A drilling carriage hangs from a flat track and must not run off its ends. This part stops it there, through a bought rubber buffer.
- Track end: a flat underside with two M5 threads 36 mm apart across the track, 10 mm deep.
- Buffer: 20 mm across, on an M6 stud 18 mm long. Its axis points along the track, midway between the threads and 13 mm below the underside, in line with the carriage's plate.
- Load: the drive can push with 1,830 N on each stop.
- Fitters take it off from below, with a hex key, whenever the carriage goes on or off.
- Aircraft hangar, with oil mist and aluminium chips.
- 40 a year.

The push acts 13 mm below the track, so it tries to tip the stop with 1,830 × 13 = 23.8 N m. A block 20 mm long puts its heel 10 mm from the screws, which then pull with about 1.2 kN each. That is easy for M5. The same 20 mm takes the whole 18 mm stud in a through thread.

The block is 24 mm high, so the 20 mm buffer lies wholly on its face, and 52 mm wide, which leaves 8 mm outside each screw's axis. Counterbores 3 mm deep let M5 x 30 screws reach 9 mm into the track and leave their heads easy to find from below.

It is milled from 6061-T6 in two set-ups, with the buffer's thread tapped in a jig. The upright edges are rounded by 3 mm for the fitters' hands.

CAD program (CadQuery, mm):

```python
"""End stop."""

import cadquery as cq

END_STOP_T, END_STOP_H, END_STOP_X, END_STOP_SINK, END_BUFFER_Z = 20, 24, 18, 3, -13
CLEARANCE = {3: 3.4, 4: 4.5, 5: 5.5, 6: 6.6, 8: 9}
COUNTERBORE = {3: 6.5, 4: 8, 5: 10, 6: 11}

stop = (
    cq.Workplane("XY", origin=(0, 0, -END_STOP_H))
    .box(2 * END_STOP_X + 16, END_STOP_T, END_STOP_H, centered=(True, True, False))
    .edges("|Z")
    .fillet(3)
    .faces("<Z")
    .workplane(origin=(0, 0, -END_STOP_H))
    .pushPoints([(i * END_STOP_X, 0) for i in (-1, 1)])
    .cboreHole(CLEARANCE[5], COUNTERBORE[5], END_STOP_SINK)
    .faces("<Y")
    .workplane(origin=(0, -END_STOP_T / 2, END_BUFFER_Z))
    .hole(6)
)

result = stop
```
